A flight camera 20 mm wide hangs between two aluminium cheeks, each 6 mm thick, whose inner faces are 23 mm apart. This piece seats it softly on the left cheek, away from the buzz of rotors that turn at up to about 20,000 rpm. The cheek has two windows with corners rounded to 1.4 mm. Round them a recess in its outer face leaves it 4.8 mm thick, but the bar between them keeps its 6 mm. In mm behind the nose datum and above the ground, the upper has corners at 7.5, 34; 9, 40.5; 15.5, 43.5; 22, 40.5; 22, 34. The lower has 6.5, 31; 5.7, 25.8; 11.5, 20.3; 18.5, 21.3; 20.5, 31. M2 screws from outside pass through the windows into the camera's side, and the pilot sets its tilt with them. It should stay put when the camera is out. 1,500 a year.

The camera must touch no metal, and the piece must hold itself in the cheek. Silicone does both, and stays soft in the cold. The shape has steps on both sides, so it is moulded.

Two plugs fill the windows. They are 0.2 mm larger all round, so they grip by squeeze, and 4 mm deep, so they end inside the cheek, even where it is 4.8 mm thick. The 3 mm bar of metal between the windows keeps the piece from turning.

A flange 0.8 mm thick joins the plugs on the inner face and stops them from being pushed through. Over each window a pad stands 1.3 mm from the cheek. With the same on the opposite side, 23 - 2 x 1.3 = 20.4 mm is left for the 20 mm camera.

Each plug has a sloping slot, 2.2 mm wide, for an M2 screw. The upper is 7 mm long and the lower 5.5 mm, which gives the screws room to move as the camera tilts.

The part in CadQuery (millimetres):

```python
"""Left insert, in its place on the aircraft: x to the left from the middle, y to the rear with the nose datum at -156, z up from the ground."""

import cadquery as cq

M2_HOLE = 2.2
CAGE_X = 11.5
CAMERA_WINDOWS = [[(-148.5, 34), (-147, 40.5), (-140.5, 43.5), (-134, 40.5), (-134, 34)],
                  [(-149.5, 31), (-150.3, 25.8), (-144.5, 20.3), (-137.5, 21.3), (-135.5, 31)]]
WINDOW_R = 1.4
INSERT_FLANGE, INSERT_PAD, INSERT_PLUG, INSERT_SQUEEZE = 0.8, 1.3, 4, 0.2             # the left and right pads leave 20.4 mm between them for the 20 mm camera
INSERT_OUTLINE = [(-152.5, 24.5), (-145, 18.5), (-135.5, 19.3), (-131.5, 34), (-131.5, 42), (-140.5, 45), (-149, 42)]
CAMERA_SLOTS = [((-138.8, 37.5), 7, -38), ((-143, 24), 5.5, -15)]


def side(x):
    """The upright plane at x, on which points are (y, z)."""
    return cq.Workplane("YZ", origin=(x, 0, 0))


def profile(points, radius, plane, grow=0.0):
    """A convex polygon on a plane, its corners rounded, then grown all round."""
    return plane.polyline(points).close().offset2D(-radius).offset2D(radius + grow)


def make_left_insert():
    """Soft seat of the flight camera: two plugs fill the cheek's windows."""
    seat = profile(INSERT_OUTLINE, 1, side(CAGE_X)).extrude(-INSERT_FLANGE)
    for window in CAMERA_WINDOWS:
        plug = profile(window, WINDOW_R, side(CAGE_X), grow=INSERT_SQUEEZE).extrude(INSERT_PLUG)
        pad = profile(window, WINDOW_R, side(CAGE_X)).extrude(-INSERT_PAD)
        seat = seat.union(plug).union(pad)
    for middle, length, angle in CAMERA_SLOTS:
        slot = side(CAGE_X).center(*middle).slot2D(length, M2_HOLE, angle).extrude(INSERT_PLUG, both=True)
        seat = seat.cut(slot)
    return seat


result = make_left_insert()
```
